The link joins a robot's crank to the tail of its forearm. 400 a year.

Datum: the lower eye's centre. z runs to the upper eye at 1,120, x forward, y across.
- Each eye turns on a pin with two taper roller bearings 32012 (cups 95 × 17.5, cones 23 wide, back faces outward) and one seal 95 × 10. The pin enters from +y below and from -y above. The other side takes a cap, 132 across, with eight M6 on a 116 circle.
- Neighbours' faces stand at y = ±36.
- At the ends of travel five things come close: a hub of radius 235 at (x 191, z 526), an ear of radius 186 at (245, 617), the crank's web, with a corner at (-14, 248), the counterweight's bridge, which passes behind the link with a flat side from (-160, 202) to (-257, 400), and a polyurethane buffer on the lower arm, 70 square, with its face at x 75 and its middle at z 1,116. The upper eye strikes this buffer just past the end of travel.

It carries 79 kN in push or pull, and up to 130 kN if the drive peaks at the end of travel. It is hosed with salt water.

A straight bar between the eyes would run into the hub, so the link has to bow backward. Its middle lies 200 behind the line of the eyes, and the front edge clears the hub by about 75. The back edge clears the counterweight's bridge by only about 10, so the lower half of the bow can go no further back.

The bow turns the pull into bending. The section there is 60 × 139. At 79 kN it sees 9 MPa from the pull and 82 from bending, 91 in all, and about 150 at 130 kN. Ductile iron bears that. Sand casting gives the curve, the eyes and the draft in one piece without a weld in the bent part.

The eyes are about 140 across and 64 thick, which leaves 4 to each neighbour. Their bores are cored at 84 and then bored to 94.96 from both sides, 35 deep for seal and cup and 23 for the other cup. The 6 left between are the cups' shoulders. At the end of travel the upper eye stands 4 to 5 from its buffer; when it strikes, the push goes almost straight into the pin. Two M10 threads in the bow take lifting eyes.

The model, in FreeCAD:

```python
"""Link."""

import math

import FreeCAD as App
import Part
from FreeCAD import Vector

PITCH = {6: 1}
LEAD_IN = 1
PAD_BREAK = 0.5
P6 = 0.045
DRAFT = 1.5  # degrees, so that the pattern draws from the sand


def polar(radius, angle, centre=(0, 0)):
    return centre[0] + radius * math.cos(math.radians(angle)), centre[1] + radius * math.sin(math.radians(angle))


def circle_of(count, diameter, first=0, centre=(0, 0)):
    return [polar(diameter / 2, first + 360 * k / count, centre) for k in range(count)]


LOWER_ARM = 1120
ELBOW = (0, LOWER_ARM)
EYE_HALF = 32
EYE_D = 140
EYE_BORE = 84
LINK_OUTLINE, LINK_HALF = [(50, 20, 0), (-178, 620, 550), (50, LOWER_ARM - 10, 0), (-58, LOWER_ARM + 10, 0), (-330, 625, 550), (-56, -20, 0)], 30  # 60 x 140 at the bow, under 79 kN
LINK_EYES = [(-170, 440), (-190, 700)]
SEAL_SIDE = 35
CAP_SIDE = 23
B32012 = (60, 95, 23, 17.5)


def rounded(points, y, inset=0):
    """A counterclockwise polygon of (x, z, corner radius) at y, drawn in by inset."""
    bends = []
    for before, here, after in zip(points[-1:] + points[:-1], points, points[1:] + points[:1]):
        corner, radius = Vector(here[0], y, here[1]), here[2]
        a, b = ((Vector(p[0], y, p[1]) - corner).normalize() for p in (before, after))
        half = a.getAngle(b) / 2
        inward = (a + b).normalize()
        convex = 1 if a.z * b.x - a.x * b.z > 0 else -1
        corner = corner + inward * (convex * inset / math.sin(half))
        if not radius:
            bends.append((corner,))
            continue
        radius -= convex * inset
        bends.append((corner + a * (radius / math.tan(half)), corner + inward * (radius / math.sin(half) - radius), corner + b * (radius / math.tan(half))))
    edges = []
    for bend, following in zip(bends, bends[1:] + bends[:1]):
        if len(bend) == 3:
            edges.append(Part.Arc(*bend).toShape())
        edges.append(Part.LineSegment(bend[-1], following[0]).toShape())
    return Part.Wire(edges)


def rim(shape, y):
    return [e for e in shape.Edges if abs(e.CenterOfMass.y - y) < 1e-4]


def drafted(points, end, edge):
    """Extrudes an outline with draft from the parting to an end, whose rim is rounded by edge."""
    inset = abs(end) * math.tan(math.radians(DRAFT))
    half = Part.makeLoft([rounded(points, 0), rounded(points, end, inset)], True, True)
    return half.makeFillet(edge, rim(half, end))


def eye_half(centre, side):
    """Half an eye, with a chamfer round the outside of its face."""
    half = Part.makeCone(EYE_D / 2 + 1, EYE_D / 2 - 1, EYE_HALF, Vector(centre[0], 0, centre[1]), Vector(0, side, 0))
    return half.makeChamfer(PAD_BREAK, rim(half, side * EYE_HALF))


def drill(side, level, points, d, depth, thread=0, pitch=0):
    """Drilled and tapped holes, each with the drill's point."""
    tools = []
    inward = Vector(0, -side, 0)
    r = (d - pitch) / 2
    for x, z in points:
        mouth = Vector(x, side * level, z)
        tools.append(Part.makeCylinder(r, depth, mouth, inward))
        tools.append(Part.makeCone(r, 0, 0.6 * r, mouth + inward * depth, inward))
        if thread:
            tools.append(Part.makeCylinder(d / 2, thread, mouth, inward))
    return tools


def bore(side, centre, d, depth):
    """A bored seat with its lead-in."""
    mouth, inward = Vector(centre[0], side * EYE_HALF, centre[1]), Vector(0, -side, 0)
    return [
        Part.makeCylinder(d / 2, depth, mouth, inward),
        Part.makeCone(d / 2 + LEAD_IN, d / 2, LEAD_IN, mouth, inward),
    ]


LINK_ENDS = [((0, 0), 1, -1), (ELBOW, -1, 1)]  # eye, seal side, cap side

solids = [drafted(LINK_OUTLINE, end, 8) for end in (-LINK_HALF, LINK_HALF)]
for eye, *sides in LINK_ENDS:
    solids += [eye_half(eye, side) for side in sides]
casting = solids[0].multiFuse(solids[1:]).removeSplitter()

for eye, seal, cap in LINK_ENDS:
    casting = casting.cut(Part.makeCylinder(EYE_BORE / 2, 2 * EYE_HALF, Vector(eye[0], -EYE_HALF, eye[1]), Vector(0, 1, 0)))
    for side, depth in ((seal, SEAL_SIDE), (cap, CAP_SIDE)):
        casting = casting.cut(bore(side, eye, B32012[1] - P6, depth))

holes = drill(1, LINK_HALF, LINK_EYES, 10, 2 * LINK_HALF)
for eye, _, cap in LINK_ENDS:
    holes += drill(cap, EYE_HALF, circle_of(8, 116, 22.5, eye), 6, 14 + 3 * PITCH[6], 14, PITCH[6])

result = casting.cut(holes).removeSplitter()
Part.show(result)
```
